The seal between a control cabinet and its hinged door; 200 a year. The door is opened for service and must keep out dust and splashes (IP54) at 5 to 35 °C.

- It sits on the flat inner face of the door. Datum: that face's centre.
- The cabinet meets it with a square collar of 2 mm sheet, its outer sides 370 mm apart. With the door shut, the collar's edge stands 4 mm from the door's face.
- The hung door may sit up to 3 mm off centre.
- Hinge blocks leave a 379 mm square free.
- Inside, a rail on the door begins 168 mm below the centre.
- The latch's nut lies on the same face, 164 mm to the side of the centre. It is 27 mm across flats and 4 mm high, and stands with a flat toward the door's edge.
- One hand must be able to close the latch.

A thin steel edge pressing into soft foam seals with little force, which suits a hand latch. Closed-cell foam also stays tight where it is cut.

The thickness follows from the 4 mm left between collar and door. A 6 mm sheet is squeezed by 2 mm, a third, and that takes up small errors in folding and hanging.

The ring is 378 mm outside and 356 mm inside, so 11 mm wide. The collar lands with 4 mm of foam outside it and 5 mm inside, which covers a door hung 3 mm off centre. The outer edge still clears the hinge blocks, and the inner edge clears the rail. It also clears the flat of the latch's nut, by 0.5 mm. While that nut is turned, its corners press up to 1.6 mm into the foam; the 3.4 mm left inside the collar still covers the 3 mm.

It is die cut in one piece. Strips would be cheaper in foam but would leave four butt joints, just where water runs down. The corners are rounded, R 6 outside and R 3 inside, and the ring is glued to the door.

The model, in FreeCAD:

```python
"""Cabinet gasket."""

import FreeCAD as App
import Part
from FreeCAD import Vector

GASKET_IN, GASKET_W, GASKET_T = 14, 11, 6
CABINET = 406


def slab(size, radius, low, high):
    """A rectangle with round corners between two heights."""
    box = Part.makeBox(size[0], size[1], high - low, Vector(-size[0] / 2, -size[1] / 2, low))
    upright = [e for e in box.Edges if e.BoundBox.ZLength > (high - low) / 2]
    return box.makeFillet(radius, upright)


def gasket_edges(size):
    """Side and corner radius of the outer and the inner edge."""
    return (size - 2 * GASKET_IN, 6), (size - 2 * (GASKET_IN + GASKET_W), 3)


def door_gasket(size):
    outer, inner = [slab((side, side), radius, 0, GASKET_T) for side, radius in gasket_edges(size)]
    return outer.cut(inner)


gasket = door_gasket(CABINET)

result = gasket
Part.show(result)
```
